- A removable pivot pin across a welded fork. In four places it carries a swinging link, in two an actuator's eye.
- Datum: the fork's outer face on the head's side. The fork has two 6 mm plates, 40 mm apart, with holes of 12 to 12.2 mm.
- The links turn on it in two 12 mm bushes, 9 mm long, one against each plate. The actuator's eye is 21 mm thick and sits in the middle.
- Loads: 2,250 N from a link, or 1,000 N from an actuator.
- The far end takes an M10 lock nut, 11.4 mm high. Tightening it must not pinch the fork.
- Slurry and hosing; it is taken out with hand tools.
- Needed: six per machine, 1,800 a year.

The nut needs something to tighten against other than the fork. I give the shank the fork's full width, 40 + 2 × 6 = 52 mm, and 0.5 mm more, and step it down to an M10 thread, so the nut seats on the shoulder. A 2.5 mm relief lets the thread run out. The tip ends 2 mm beyond the nut.

The 0.5 mm is for the fork's tolerance. With a shank of just 52 mm, if the welded fork comes out 0.3 mm too wide, the nut pinches it by that 0.3 mm before it reaches the shoulder. At 52.5 mm the shank clears forks up to 0.5 mm over width. In a fork of true width the pin can slide endways by 0.5 mm, which the links and the actuator don't feel.

The shank is 11.95 mm, 0.05 under the bushes. Each bush passes 1,125 N about 8 mm from the middle of its plate. That makes 9 N m, or 53 MPa on a 12 mm section. The actuator's 1,000 N in the middle gives about the same. C45 carries that easily.

The head is 6 mm high and 19 mm across flats. Turned from 19 mm hexagon bar, it needs no milling, and a spanner holds it. The pin is tumbled and zinc plated against the slurry.

CAD program (FreeCAD, mm):

```python
"""Bracket pin."""

import FreeCAD as App
import Part
from FreeCAD import Vector
from math import cos, pi, sin

PLATE = 6
STRAP = 4
TUBE = 30
PITCH = {3: 0.5, 4: 0.7, 5: 0.8, 6: 1, 8: 1.25, 10: 1.5, 12: 1.75, 16: 2, 20: 2.5}
NUT_HIGH = {3: (2.4, 4), 4: (3.2, 5), 6: (5.2, 7), 8: (6.8, 9.2), 10: (8.4, 11.4), 12: (10.8, 14.4), 16: (14.8, 19.6), 20: (18, 24)}  # hexagon, and with the nylon collar
PIN_PLAY = 0.05
PIVOT_PLAY = 0.1
FRONT_Y = -103
HALF = TUBE / 2
NOSE_Y = FRONT_Y - HALF
LEG = 40
ROLL_BOSS_Y = (-108.3, 155)
BOSS_FLANGE = 3.5
AXLE_SHIM = 3  # for the axle's pin ("roll") only; the bracket pin has no shims
PIVOT_REAR_Y = ROLL_BOSS_Y[1] + BOSS_FLANGE + AXLE_SHIM + 0.2
HUB_NOSE_D = 58
FORK_GAP = 21.6
POST_GAP = 50
BOOM_FORK_GAP = 157
WASHER_LAND = 3
BRACKET_GAP = 40
BRACKET_SPARE = 0.5  # shank beyond the fork's nominal width, so that the nut doesn't pinch a fork welded too wide
SOCKET_GAP = 80
PINS = {
    "link": (12, BRACKET_GAP + 2 * STRAP, 10, 19),
    "bracket": (12, BRACKET_GAP + 2 * PLATE + BRACKET_SPARE, 10, 19),
    "fork": (12, FORK_GAP + 2 * PLATE, 10, 19),
    "post": (12, POST_GAP + 2 * PLATE, 10, 19),
    "leg": (10, LEG, 8, 13),
    "mast": (12, SOCKET_GAP + 2 * STRAP, 10, 19),
    "freewheel": (12, HUB_NOSE_D, 10, 19),
    "top link": (16, POST_GAP + 2 * PLATE, 12, 24),
    "boom": (20, BOOM_FORK_GAP + 2 * PLATE, 16, 30),
    "roll": (25, PIVOT_REAR_Y + PLATE + AXLE_SHIM - NOSE_Y, 20, 36),
}
PIN_HEAD = 6


def hexagon(across, z, height):
    r = across / 2 / cos(pi / 6)
    points = [Vector(r * cos(k * pi / 3), r * sin(k * pi / 3), z) for k in range(6)]
    return Part.Face(Part.makePolygon(points + points[:1])).extrude(Vector(0, 0, height))


def turn(profile):
    """Revolves corners (radius, z) about z."""
    points = [Vector(r, 0, z) for r, z in profile]
    return Part.Face(Part.makePolygon(points + points[:1])).revolve(Vector(0, 0, 0), Vector(0, 0, 1), 360)


def pin_shape(d, grip, m, washer=0):
    """Along a pin from under its head: the shoulder that its nut seats on, the relief's start behind a washer's land, the thread's start and the tip."""
    relief = grip + (WASHER_LAND if washer else 0)
    return grip, relief, relief + max(2.5, 1.6 * PITCH[m]), grip + washer + NUT_HIGH[m][1] + 2


def shank(d, grip, m, washer=0):
    shoulder, relief, start, tip = pin_shape(d, grip, m, washer)
    r, root, lead = (d - (PIVOT_PLAY if d >= 20 else PIN_PLAY)) / 2, m / 2 - 0.75 * PITCH[m], 0.75 * PITCH[m]
    land = [(m / 2, -shoulder), (m / 2, -relief)] if washer else []
    return [(r, 0), (r, 0.4 - shoulder), (r - 0.4, -shoulder), *land, (root, -relief), (root, -start), (m / 2, -start), (m / 2, lead - tip), (m / 2 - lead, -tip), (0, -tip)]


kind = "bracket"

d, grip, m, across = PINS[kind]
pin = hexagon(across, 0, PIN_HEAD)
pin = pin.fuse(turn([(0, 0), *shank(d, grip, m)])).removeSplitter()

result = pin
Part.show(result)
```
